- When a robot's wrist is taken off, the drive tubes left in the forearm lose their front support. This part keeps them on the axis, so that the wrist's stubs find them again.
- Forearm bore, measured inward from its open end: 94 mm across down to a shoulder at 46 mm, then 88 mm.
- Outer drive tube: 34.96 mm across where the bearing sits, on the same axis, turning at up to 4,300 rpm. It slides lengthwise through the bearing.
- Bearing: thin ball bearing 35 x 47 x 7.
- Apart from its stubs, the fitted wrist reaches 10 mm into the bore.
- Load: about 30 N of tube weight.
- Dry, closed space; fitted once, from the open end.
- Annual quantity: 60.

With only 30 N to carry, position matters here and strength does not. The part is a plain ring, 12 mm thick, turned from C45 bar with its bearing seat ground.

It is 93.96 mm outside, so it slides into the 94 mm bore by hand as far as the shoulder, and retaining compound holds it. That needs no screws or threads in the forearm's wall. It ends 34 mm inside the forearm, 24 mm clear of the wrist.

The seat is 46.99 mm across and 7 mm deep, a light press for the bearing's outer ring. Behind it a 5 mm lip narrows to 44 mm. This backs the outer ring by 1.5 mm all round and still lets the 35 mm tube pass with 4.5 mm to spare. A 2 mm chamfer at the back of the lip leads the tube in.

CAD program (FreeCAD, mm):

```python
"""Shaft guide. z runs along the forearm's axis toward its open end, which lies at z = 990."""

import FreeCAD as App
import Part
from FreeCAD import Vector

LEAD = 0.5  # lead-in chamfer
TIGHT = 0.02
PLAY = 0.04


def ring_grip(d):
    return 0.01 if d < 60 else TIGHT


class Bearing:
    """The outer ring is pressed lightly into its seat, N6. The tube slides in the inner ring, so normal clearance will do."""

    def __init__(self, bore, outside, width):
        self.bore = bore
        self.outside = outside
        self.width = width
        self.seat = outside - ring_grip(outside)


TUBE_PILOT = 94
GUIDE_X = 944
GUIDE_W = 12
B6807 = Bearing(35, 47, 7)


def half_section(profile):
    """Half the section of a round piece, from corners (diameter, z); a third number is a chamfer."""
    corners = [Vector(p[0] / 2, 0, p[1]) for p in profile]
    points = []
    for i, (corner, (_, _, *edge)) in enumerate(zip(corners, profile)):
        if edge:
            for other in (corners[i - 1], corners[(i + 1) % len(corners)]):
                points.append(corner + (other - corner).normalize() * edge[0])
        else:
            points.append(corner)
    return Part.Face(Part.makePolygon(points + points[:1]))


GUIDE_BEARING_X = GUIDE_X + GUIDE_W - B6807.width
SHAFT_GUIDE = [
    (44, GUIDE_X, 2),
    (TUBE_PILOT - PLAY, GUIDE_X, LEAD),
    (TUBE_PILOT - PLAY, GUIDE_X + GUIDE_W, LEAD),
    (B6807.seat, GUIDE_X + GUIDE_W, LEAD),
    (B6807.seat, GUIDE_BEARING_X),
    (44, GUIDE_BEARING_X),
]


def turned(profile):
    return half_section(profile).revolve(Vector(0, 0, 0), Vector(0, 0, 1), 360)


result = turned(SHAFT_GUIDE)
Part.show(result)
```
